Design the shell of a three-finger robot hand. It joins the wrist to the palm and covers the drive. Datum: the wrist face, z toward the fingers.

- Wrist adapter: 68.96 mm diameter, 10 mm high. Radial M3 threads at z = 6.6 mm: one at 180°, and two at 60° and 300°, each shifted 4 mm toward 180°.
- Palm: rests at z = 54. Its outline is three arcs of 19.5 mm radius about the finger axes, joined by straight lines. A 2 mm lip enters the shell. M3 screws on a 66 mm circle at 60°, 180° and 300°.
- Finger axes: 38.1 mm out at 0°, 120° and 240°, with a 22 mm collar on the first, 24 mm gears on the other two and two more such gears in line between them, all from z = 46 to 51. Finger cables run from z = 33.
- Below the gears, drive and board hang from the palm, within 58 mm diameter; only the 16 mm motor, at 150°, reaches 30 mm from the centre.
- The board's edge, at z = 22 to 24, must be reachable from the 180° side.
- Load: 5 kg with the hand, 7.5 N m at the wrist.
- 40 a year; light.

The shell has to grow from a round neck to a three-lobed palm. I turn the neck's cone, its 69 mm bore and three shallow grooves across the lobes from 6061, then mill the lobes and the inside. A casting would need a pattern for 40 pieces a year.

The cone starts at 72 mm diameter and runs out over 28 mm. Below z = 30 the inside is round, 64 mm wide. Above that it opens into the lobes with a 2.5 mm wall, 1.7 mm behind the grooves, which gives room for the finger gears and cables.

Three bosses of 4 mm radius run up the flats and take the palm's M3 screws. They stay just outside the 58 mm drive and clear of its motor, so it slides in with the palm.

At the adapter's screws, 4 mm of wall remains on each flat, enough for countersunk M3 heads. A 16 × 10 mm opening on the 180° flat reaches the board. Two M2.5 threads beside it hold a cover.

CAD program (CadQuery, mm):

```python
"""Hand body."""

import math
import cadquery as cq

PITCH = {2: 0.4, 2.5: 0.45, 3: 0.5, 4: 0.7, 5: 0.8, 6: 1, 8: 1.25}  # ISO metric coarse
TAP_DRILL = {2: 1.6, 2.5: 2.05, 3: 2.5, 4: 3.3, 5: 4.2, 6: 5, 8: 6.8}
CLEAR = {2: 2.4, 2.5: 2.9, 3: 3.4, 4: 4.5, 5: 5.5, 6: 6.6, 8: 9}  # ISO 273 medium
SUNK_HEAD = 2.24  # ISO 10642, times the thread
LEAD_IN = 0.4
WALL = 2.5
FINGER_SPACING = 66
FINGER_CIRCLE = FINGER_SPACING / math.sqrt(3)
LOBE = 19.5
NECK = (36, 28)  # radius at the flange, length of the cone
LOBE_GROOVES = dict(levels=(36, 41, 46), width=1.5, depth=0.8)  # across the tip of each lobe
HAND_ROOM, LOBE_FLOOR = 32, 30
ADAPTER = dict(radius=34.5, thick=10, level=6.6, screws=((60, 4), (180, 0), (300, -4)))  # in the neck; screws: angle, and how far aside
BODY_LENGTH = 54
PALM_SCREWS, PALM_BOSS = 33, 4  # radius of their circle, and of their bosses
HATCH = dict(at=25, screws=18.5, window=(16, 10))


def polar(radius, angle, z=0):
    return (radius * math.cos(math.radians(angle)), radius * math.sin(math.radians(angle)), z)


HAND_FLAT = FINGER_CIRCLE / 2 + LOBE
HAND_CORNER = 5.2


def three_lobes(radius, z=0):
    return cq.Workplane("XY", origin=(0, 0, z)).polygon(3, 2 * FINGER_CIRCLE).offset2D(radius)


def hand_room(lobes, floor):
    """The inside of the body, round or three-lobed, clear of the bosses for the palm's screws."""
    # drawn a corner radius too small, then grown to round the corners for the cutter
    if lobes:
        room = three_lobes(LOBE - WALL - HAND_CORNER, floor).extrude(-1)
    else:
        room = cq.Workplane("XY", origin=(0, 0, floor)).circle(HAND_ROOM - HAND_CORNER).extrude(-1)
    bosses = (
        cq.Workplane("XY", origin=(0, 0, floor))
        .polarArray(PALM_SCREWS, 60, 360, 3)
        .circle(PALM_BOSS + HAND_CORNER)
        .extrude(-1)
    )
    return (
        room.cut(bosses)
        .faces(">Z")
        .wires()
        .toPending()
        .offset2D(HAND_CORNER)
        .extrude(BODY_LENGTH, combine=False)
    )


LOBE_GROOVE_FLOOR = round(FINGER_CIRCLE + LOBE - LOBE_GROOVES["depth"], 1)


def hand_body_section():
    outside, bore, wide = FINGER_CIRCLE + LOBE + 0.5, PALM_SCREWS - PALM_BOSS - 1, LOBE_GROOVES["width"]
    grooves = [corner for z in LOBE_GROOVES["levels"] for corner in ((outside, z), (LOBE_GROOVE_FLOOR, z), (LOBE_GROOVE_FLOOR, z + wide), (outside, z + wide))]
    return [
        (ADAPTER["radius"], LEAD_IN),
        (ADAPTER["radius"] + LEAD_IN, 0),
        (NECK[0], 0),
        (outside, NECK[1]),
        *grooves,
        (outside, BODY_LENGTH),
        (bore, BODY_LENGTH),
        (bore, ADAPTER["thick"]),
        (ADAPTER["radius"], ADAPTER["thick"]),
    ]


def service_opening():
    """Under the oval cover."""
    return (
        cq.Workplane("YZ", origin=(-HAND_FLAT, 0, HATCH["at"] - 1))
        .slot2D(*HATCH["window"])
        .extrude(HAND_FLAT - HAND_ROOM + 2 * PALM_BOSS)
    )


body = (
    cq.Workplane("XZ")
    .polyline(hand_body_section())
    .close()
    .revolve(360, (0, 0, 0), (0, 1, 0))
    .intersect(three_lobes(LOBE).extrude(BODY_LENGTH + 1, both=True))
)
for lobes, floor in ((False, ADAPTER["thick"]), (True, LOBE_FLOOR)):
    body = body.cut(hand_room(lobes, floor))
body = body.cut(service_opening())

# tapped holes for the palm: the thread, then the tap drill beyond it
top = cq.Workplane("XY", origin=(0, 0, BODY_LENGTH))
for diameter, depth in ((3, 7), (TAP_DRILL[3], 7 + 2 * PITCH[3])):
    body = body.copyWorkplane(top).polarArray(PALM_SCREWS, 60, 360, 3).hole(diameter, depth)

# tapped holes for the hatch
flat = cq.Workplane(cq.Plane(origin=(-HAND_FLAT, 0, HATCH["at"]), xDir=(0, 1, 0), normal=(-1, 0, 0)))
for diameter, depth in ((2.5, 5.5), (TAP_DRILL[2.5], 5.5 + 2 * PITCH[2.5])):
    body = body.copyWorkplane(flat).pushPoints([(-HATCH["screws"], 0), (HATCH["screws"], 0)]).hole(diameter, depth)

# The adapter's screws are unevenly spaced, so that the hand goes on one way only.
for angle, aside in ADAPTER["screws"]:
    side = cq.Workplane(cq.Plane(origin=polar(HAND_FLAT, angle, ADAPTER["level"]), xDir=polar(1, angle + 90), normal=polar(1, angle)))
    body = (
        body.copyWorkplane(side)
        .pushPoints([(aside, 0)])
        .cskHole(CLEAR[3], SUNK_HEAD * 3, 90, HAND_FLAT - ADAPTER["radius"] + 1)
    )

result = body
```
